The piston joins a ball nut to a hollow rod and guides both in a 48 mm bore. Distances start at the nut's flange.

- Nut: body 27.96 mm, reaching 32 mm in; six M5 screws on a 38 mm circle, at 0° and ±45° from the line square to the key, on both sides.
- Rod: M27 × 1.5, 32 mm of thread, its end at 98 mm. The 16 mm screw passes through; the 20.2 mm guide on its tip must not.
- Key along the bore: 7.94 wide, reaching in to 20.5 mm from the axis. A sliding block, 12.96 × 29.96 with R2.5 corners, runs on it at 64 mm, its back 17.5 mm from the axis. Torque: 3.8 N m.
- Front stop: a flat face at 161 mm, round a 40 mm nose that reaches 7.5 mm in. Before it a polyurethane buffer, 37 × 30.5, sits on the rod.
- A 6 × 2 magnet strip at 104 mm, and grease at 52.5 mm, opposite the key.

Thrust 4.1 kN; 300 a year.

Nut seat, guide grooves and rod thread must be concentric, so the piston is turned from 6061 in two chuckings. The keyway, pocket and holes follow.

The body is 47 mm and never touches the bore. Two PTFE strips of 47.7 mm do, in grooves 95 mm apart, which keeps the rod from tilting. A third groove holds the magnet.

Behind the 28 mm nut seat lies a 26 mm room, then a 6 mm web with an 18 mm hole. The rod's end seats on this web, the screw passes, and its tip guide can't.

The keyway is 9 mm wide over the whole length. The block lies in a 13 × 30 mm pocket, captive between piston and barrel, with 4.5 mm of wall under it.

At the front a skirt, 46 outside and 42 inside, runs out to 161 mm. It passes over the nose and is the rigid stop. Inside it the buffer has over 2 mm all round to bulge.

The part in CadQuery (millimetres):

```python
"""Piston."""

import cadquery as cq
from math import cos, radians, sin, tan

LEAD_IN = 0.5  # chamfer on bores, spigots and shaft ends
EDGE = 0.3  # break on other turned edges, and on the mouths of holes
M5 = (5, 0.8)  # diameter, pitch
CLEVIS_H = 28
STROKE, OVERRUN, SQUEEZE = 225, 5, 7
CASE_H = 41
PLATE_T = 11
BARREL_L = 469
SPIGOT_H = 3
HOUSING_H = 32
CASE_Z = CLEVIS_H
PLATE_Z = CASE_Z + CASE_H
HOUSING_Z = PLATE_Z + PLATE_T
BARREL_Z = HOUSING_Z + HOUSING_H
CAP_Z = BARREL_Z + BARREL_L
NIPPLE_Z = 345
NUT_D = 28
NUT_FLANGE_T = 10
NUT_FLATS = 40
NUT_PCD = 38
NUT_HOLES = [(s * NUT_PCD / 2 * cos(radians(a)), NUT_PCD / 2 * sin(radians(a))) for s in (-1, 1) for a in (-45, 0, 45)]
NUT_Z = 170
PISTON_D, PISTON_L, PISTON_ROOM, PISTON_WEB, PISTON_WEB_D, PISTON_TAP = 47, 130, 92, 6, 18, 12
NUT_SEAT, PISTON_ROOM_D = 36, 26
PISTON_Z = NUT_Z + NUT_FLANGE_T
STRIP_D = 47.7
STRIP_T = 1.5
STRIP_W = 9.7
STRIP_AT = (20, 115)
GROOVE_PLAY = 0.2
MAGNET_T, MAGNET_W, MAGNET_AT = 2, 6, 101
BLOCK_W = 13
BLOCK_L = 30
BLOCK_CORNER = 2.5
BLOCK_Y = -17.5
BLOCK_AT = 64
KEYWAY_W, GREASE_D, GREASE_AT = 9, 4, NIPPLE_Z - PISTON_Z - STROKE / 2
ROD_THREAD_D = 27
SKIRT_D, SKIRT_BORE = 46, 42
SKIRT_END = CAP_Z - SPIGOT_H - STROKE - OVERRUN - SQUEEZE - PISTON_Z


def chamfered(points):
    """The corners of an outline; a third number breaks that corner by so much."""
    out = []
    for k, (r, z, *size) in enumerate(points):
        if not size:
            out.append((r, z))
            continue
        for other in (points[k - 1], points[(k + 1) % len(points)]):
            way = cq.Vector(other[0] - r, other[1] - z).normalized() * size[0]
            out.append((r + way.x, z + way.y))
    return out


def turned(points):
    """A turned piece, from the (radius, z) corners of half its section."""
    return cq.Workplane("XZ").polyline(chamfered(points)).close().revolve(360, (0, 0, 0), (0, 1, 0))


def drilled_depth(thread, depth):
    """Depth of the full core hole under a blind thread."""
    _, pitch = thread
    return depth + 2 * pitch


def blind_thread(thread, depth):
    """A blind tapped hole with its core hole and drill point, from z = 0 upward."""
    d, pitch = thread
    core, floor = (d - pitch) / 2, drilled_depth(thread, depth)
    return turned([(0, 0), (d / 2, 0), (d / 2, depth), (core, depth), (core, floor), (0, floor + core / tan(radians(59)))])


STRIP, MAGNET = (STRIP_D, STRIP_T, STRIP_W), (PISTON_D, MAGNET_T, MAGNET_W)
PISTON_GROOVES = [(d / 2 - t, z - GROOVE_PLAY / 2, z + w + GROOVE_PLAY / 2) for z, (d, t, w) in ((STRIP_AT[0], STRIP), (MAGNET_AT, MAGNET), (STRIP_AT[1], STRIP))]
ROD_SEAT = PISTON_ROOM + PISTON_WEB


def piston_section():
    r, rod = PISTON_D / 2, ROD_THREAD_D / 2
    grooves = [corner for floor, a, b in PISTON_GROOVES for corner in ((r, a), (floor, a), (floor, b), (r, b))]
    skirt = [(r, PISTON_L - 1), (SKIRT_D / 2, PISTON_L), (SKIRT_D / 2, SKIRT_END, EDGE), (SKIRT_BORE / 2, SKIRT_END, EDGE), (SKIRT_BORE / 2, PISTON_L)]
    return [(NUT_D / 2, 0, LEAD_IN), (r, 0, 1), *grooves, *skirt, (rod, PISTON_L), (rod, ROD_SEAT + 4),
            (rod + 0.25, ROD_SEAT + 4), (rod + 0.25, ROD_SEAT), (PISTON_WEB_D / 2, ROD_SEAT), (PISTON_WEB_D / 2, PISTON_ROOM),
            (PISTON_ROOM_D / 2, PISTON_ROOM), (PISTON_ROOM_D / 2, NUT_SEAT), (NUT_D / 2, NUT_SEAT)]


# way for the guide key
keyway = (
    cq.Workplane("XZ", origin=(0, -NUT_FLATS / 2, SKIRT_END / 2))
    .rect(KEYWAY_W, SKIRT_END)
    .extrude(PISTON_D)
)
block = (
    cq.Workplane("XZ", origin=(0, BLOCK_Y, BLOCK_AT))
    .rect(BLOCK_W, BLOCK_L)
    .extrude(PISTON_D)
    .edges("|Y")
    .fillet(BLOCK_CORNER)
)
# lies under the grease nipple at mid stroke
grease = cq.Workplane("XZ", origin=(0, 0, GREASE_AT)).circle(GREASE_D / 2).extrude(-PISTON_D)
tapped = blind_thread(M5, PISTON_TAP).val()
nut_holes = cq.Workplane("XY").pushPoints(NUT_HOLES).eachpoint(lambda loc: tapped.moved(loc), True)

piston = turned(piston_section()).cut(keyway).cut(block).cut(grease).cut(nut_holes)

result = piston
```
